- Job: close the USB-C service opening in a drone's roof against rain and water jets, and stay attached while the port is in use.
- Roof panel: 1.8 mm thick. Datum is the centre of the opening on the outer face.
- Opening: 15 x 9 mm, corners of 3 mm radius.
- A second hole, 3 mm across, lies 24 mm to the right on the long axis, for retention.
- The plug behind needs the opening completely free when the cap is off.
- Opened by gloved fingers, many times over the product's life, in summer and winter.
- One per drone.

The cap must squeeze into a hard-edged hole and come out by hand, so it is one piece of silicone, pressed in a shut mould.

The plug is 15.4 x 9.4 mm, 0.2 mm oversize a side, which makes the seal. Below the panel a lip grows to 16 x 10 mm and holds the cap in. It starts 1.9 mm down, just past the 1.8 mm panel, and tapers toward the end. The straight plug stops inside the lip, so the lip's 30° taper runs on to 14.7 x 8.7 mm at the full depth of 3 mm, which enters the opening freely. Were the plug straight to that depth, the end that meets the hole would be square-edged and 0.2 mm too large a side. The plug is hollow from below, so its wall can give as the lip passes.

A 19 x 13 mm flange covers the edge of the opening. A 7 mm high tab on the left gives a glove something to pull, and peels the cap from one end.

On the right a strap 3 mm wide and 1 mm thick runs to a button. Its 3.9 mm barb is pushed through the 3 mm hole and keeps the cap on the drone.

CAD program (build123d, mm):

```python
"""Port cap. Closes the USB-C service port; it is peeled out by its tab, and stays on its tether"""

import math
from build123d import *

WALL = 1.8  # mouldings


def oblong(x0, x1, y0, y1, r=0):
    return [(x0, y0, r), (x1, y0, r), (x1, y1, r), (x0, y1, r)]


def centred(width, length, r=0, x=0, y=0):
    return oblong(x - width / 2, x + width / 2, y - length / 2, y + length / 2, r)


PORT_SIZE = (15, 9)
TETHER_LENGTH, TETHER_D = 24, 3
ADD = Mode.ADD
CUT = Mode.SUBTRACT


def corner_arcs(corners, inset=0):
    """Start, middle and end of each corner's arc. Corners are (x, y, radius), counter-clockwise; inset moves the outline inward."""
    points, arcs = [Vector(x, y) for x, y, _ in corners], []
    for k, (_, _, radius) in enumerate(corners):
        before, after = (points[k] - points[k - 1]).normalized(), (points[(k + 1) % len(points)] - points[k]).normalized()
        half = math.atan2(before.cross(after).Z, before.dot(after)) / 2
        inward, convex = Vector(0, 0, 1).cross(before + after).normalized(), math.copysign(1, half)
        corner, r = points[k] + inward * (inset / math.cos(half)), radius and max(radius - convex * inset, 0.3)
        reach = r * abs(math.tan(half))
        arcs.append((corner - before * reach, corner + inward * (convex * (r / math.cos(half) - r)), corner + after * reach))
    return arcs


def outline(corners, inset=0):
    arcs, edges = corner_arcs(corners, inset), []
    for (start, middle, end), following in zip(arcs, arcs[1:] + arcs[:1]):
        if (end - start).length > 1e-6:
            edges.append(Edge.make_three_point_arc(start, middle, end))
        if (following[0] - end).length > 1e-6:
            edges.append(Edge.make_line(end, following[0]))
    return Face(Wire(edges))


def prism(corners, z0, z1, draft=0, inset=0, edge=0, on=Plane.XY):
    """The outline at z0, leaning in by draft toward z1, where its edge is rounded."""
    face, rise = outline(corners, inset), (0, 0, abs(z1 - z0))
    solid = Solid.extrude_taper(face, rise, draft) if draft else Solid.extrude(face, rise)
    if edge:
        solid = solid.fillet(edge, solid.edges().group_by(Axis.Z)[-1])
    return (solid if z1 > z0 else solid.mirror(Plane.XY)).moved(on.location * Pos(0, 0, z0))


def spun(profile, on=Plane.XY):
    """The profile's (diameter, z) points revolved about the plane's normal."""
    return Solid.revolve(Face(Wire.make_polygon([(d / 2, 0, z) for d, z in profile])), 360, Axis.Z).moved(on.location)


def pad(*sizes, mode=ADD, **more):
    add(prism(*sizes, **more), mode=mode)


def pocket(*sizes, **more):
    add(prism(*sizes, **more), mode=CUT)


def turn(profile, on=Plane.XY, mode=ADD):
    add(spun(profile, on), mode=mode)


with BuildPart() as cap:
    pad(centred(*PORT_SIZE, 3), 0, 1.4, 10, -2)
    pad(centred(2.6, 8, 1, -PORT_SIZE[0] / 2 - 1.2), 0, 7, 3, edge=0.5)
    pad(oblong(PORT_SIZE[0] / 2, TETHER_LENGTH, -1.5, 1.5), 0, 1, 3)
    with Locations((TETHER_LENGTH, 0)):
        turn([(0, 1.4), (5.5, 1.4), (6, 0), (TETHER_D + 0.2, 0), (TETHER_D + 0.2, -WALL), (TETHER_D + 0.9, -WALL - 0.3), (TETHER_D - 0.6, -4), (0, -4)])
    pad(centred(*PORT_SIZE, 3), 0, -2, inset=-0.2)  # ends inside the lip, whose taper leads the cap in
    pad(centred(*PORT_SIZE, 3), -WALL - 0.1, -3, 30, -0.5)
    pocket(centred(*PORT_SIZE, 3), -3, 0, 2, 1.4)

result = cap.part
```
